A servo moves a drone's right aileron through this horn, by a pushrod that pulls 17 N in normal use and 40 N if the servo stalls. Sizes are in mm from the aircraft's nose at ground level, with x right, y forward and z up. The aileron turns ±20° about y -402, z 196.5.

The rod's ball centre is at x 324, y -402, z 181.5; the ball's foot ends at x 327 and is held by an M2 screw and nut. The horn fills a recess in the aileron's inner end, from x 321.5 to 332 and y -409 to -447, its outer rear corner cut from y -437 to x 325.5. Those are the horn's sizes; the recess is 0.15 larger on each bonded side, for glue. There the aileron tapers from 13 thick to 4 thick, and the horn must continue its surface. It works outdoors; 60 a year.

The horn is part wing surface and part lever, so I sinter it in PA12. The inlay takes the aileron's exact section and fills the recess, which spreads the rod's force over a large bond.

From its underside a 3 mm plate runs forward to a 2.1 mm hole directly below the hinge, 15 mm down. Its face at x 327 meets the ball's foot.

The ball sits 4.5 mm from the plate's middle, so a stalled servo bends the plate sideways with 40 × 4.5 = 180 N mm. At the neck, 5.7 mm deep and 3 mm thick, that gives 180 N mm / 8.55 mm³ = 21 MPa, plus about 2 MPa of direct pull and, at full travel, some 9 MPa of bending in the plate's own plane. The sum is about 32 MPa, below the roughly 48 MPa that sintered PA12 bears. The normal 17 N gives about 14 MPa. In a plate only 2 mm thick a stall would give 42 + 4 + 13 MPa, nearly 60, and might break the horn.

The plate lies from x 327 to 330. Ball, plate and lock nut take 5.5 + 3 + 2.2 = 10.7 mm, so I ask the linkage's designer for an M2 screw 12 long at this ball, instead of 10, to reach through the nut.

CAD program (CadQuery, mm):

```python
"""Right aileron horn."""

import math
import cadquery as cq

TRAILING_EDGE = 1.0  # blunt
JOINT_X, TIP_X = 318, 642  # bonded joints at root and tip
WING_ROWS = [  # x, leading edge y and z, trailing edge y and z, thickness, camber
    (JOINT_X, -228, 193, -460, 187, 26, 9),
    (TIP_X, -250, 194, -447, 188, 22, 7),
]
AILERON_HINGE = (-402, 196.5)
AILERON_X = (321.5, 640)
ARM, PLATE, ARM_RISE = 15, 1.5, 2.5  # radius of servo arm and horn; the arm's thickness and its height over the servo's case
LINK_HOLE = 2.1
AILERON_HORN_T = 3  # bears a stalled servo, which bends the plate sideways
AILERON_SERVO = (331, -358, 192.5)


def wing_section(x, nose_y, nose_z, tail_y, tail_z, thick, camber):
    """A NACA four-digit section from nose to tail."""
    chord = nose_y - tail_y

    def half(s):
        return 5 * thick * (0.2969 * s ** 0.5 - 0.126 * s - 0.3516 * s ** 2 + 0.2843 * s ** 3 - 0.1036 * s ** 4) + s * TRAILING_EDGE / 2

    def skin(u):
        s = min(u * u, 1)
        arch = 1 - ((s - 0.4) / (0.4 if s < 0.4 else 0.6)) ** 2
        return cq.Vector(x, nose_y - s * chord, nose_z + s * (tail_z - nose_z) + camber * arch + math.copysign(half(s), u))

    points = [skin(k / 14) for k in range(-14, 15)]
    return cq.Wire.assembleEdges([
        cq.Edge.makeSpline(points, parameters=list(range(29))),
        cq.Edge.makeLine(points[-1], points[0]),
    ])


def horn_inlay():
    x = AILERON_X[0]
    return (
        cq.Workplane("XY", origin=(0, 0, 150))
        .polyline([(x, -409), (x + 10.5, -409), (x + 10.5, -437), (x + 4, -447), (x, -447)])
        .close()
        .extrude(80)
    )


def make_right_aileron_horn():
    y, z = AILERON_HINGE[0], AILERON_HINGE[1] - ARM
    x = AILERON_SERVO[0] - ARM_RISE - PLATE  # the horn starts where the servo's arm does
    wing = cq.Workplane(obj=cq.Solid.makeLoft([wing_section(*row) for row in WING_ROWS]))
    side = cq.Plane.named("YZ", origin=(x, 0, 0))
    hole = cq.Workplane(side).center(y, z).circle(LINK_HOLE / 2).extrude(AILERON_HORN_T)
    horn = (
        cq.Workplane(side)
        .polyline([(y + 3, z + 3), (y + 3, z - 4), (y - 32, 186.5), (y - 32, 189), (y - 8, 189), (y - 8, 186)])
        .close()
        .extrude(AILERON_HORN_T)
        .edges("|X and >Y")
        .fillet(2.5)
        .cut(hole)
    )
    return wing.intersect(horn_inlay()).union(horn)


result = make_right_aileron_horn()
```
